Round motor cables, 3.2 mm thick, leave a robot hand through open grooves 3.0 mm deep. Something has to hold each cable down in its groove, so that a tug by hand doesn't reach the motor. On both sides of the groove there is an M1.6 thread, 5 mm from the groove's middle. One of the places is the edge of a plate only 5 mm wide; the others are flat housings, 18 mm wide across the groove. Moving cables pass close by and mustn't catch on anything. The hand works indoors, and cables are changed now and then. Fifty pieces are needed a year.

A flat strap does the job, because the groove is 0.2 mm shallower than the cable: screwed down flat, the strap squeezes the jacket by that much and no more. It needs no bend and no saddle.

It's 15.5 mm long, which fits the 18 mm housings, and 5 mm wide, so it doesn't overhang the narrow plate edge. The ends have 1.5 mm corner radii. The two screws are countersunk to keep passing cables from catching. Their countersinks are 0.9 mm deep, and 1.21 mm sheet leaves 0.3 mm of straight hole below them.

The outline is laser-cut from 5052 aluminium sheet. The holes are then drilled and countersunk in a jig. One strap serves all five places.

The model, in FreeCAD:

```python
"""Cable keeper."""

import FreeCAD as App
import Part
from FreeCAD import Vector

KEEPER_L = 15.5
KEEPER_W = 5
KEEPER_SCREWS = (-5, 5)
LID_T = 1.21
CLEAR = {1.6: 1.8, 2: 2.2, 2.5: 2.7, 3: 3.4, 5: 5.5}
SUNK_HEAD = {1.6: 3.6, 2: 4.5}  # countersinks


def countersunk(shape, points, m, depth):
    """Cuts 90 degree countersunk holes down from points."""
    r, head = CLEAR[m] / 2, SUNK_HEAD[m] / 2
    sink = head - r
    for p in points:
        shank = Part.makeCylinder(r, depth - sink, p - Vector(0, 0, depth))
        cone = Part.makeCone(r, head, sink, p - Vector(0, 0, sink))
        shape = shape.cut(shank.fuse(cone))
    return shape


part = Part.makeBox(KEEPER_L, KEEPER_W, LID_T, Vector(-KEEPER_L / 2, -KEEPER_W / 2, 0))
upright = [e for e in part.Edges if abs(e.BoundBox.ZLength - LID_T) < 1e-3]
part = part.makeFillet(1.5, upright)
part = countersunk(part, [Vector(x, 0, LID_T) for x in KEEPER_SCREWS], 1.6, LID_T)

result = part.removeSplitter()
Part.show(result)
```
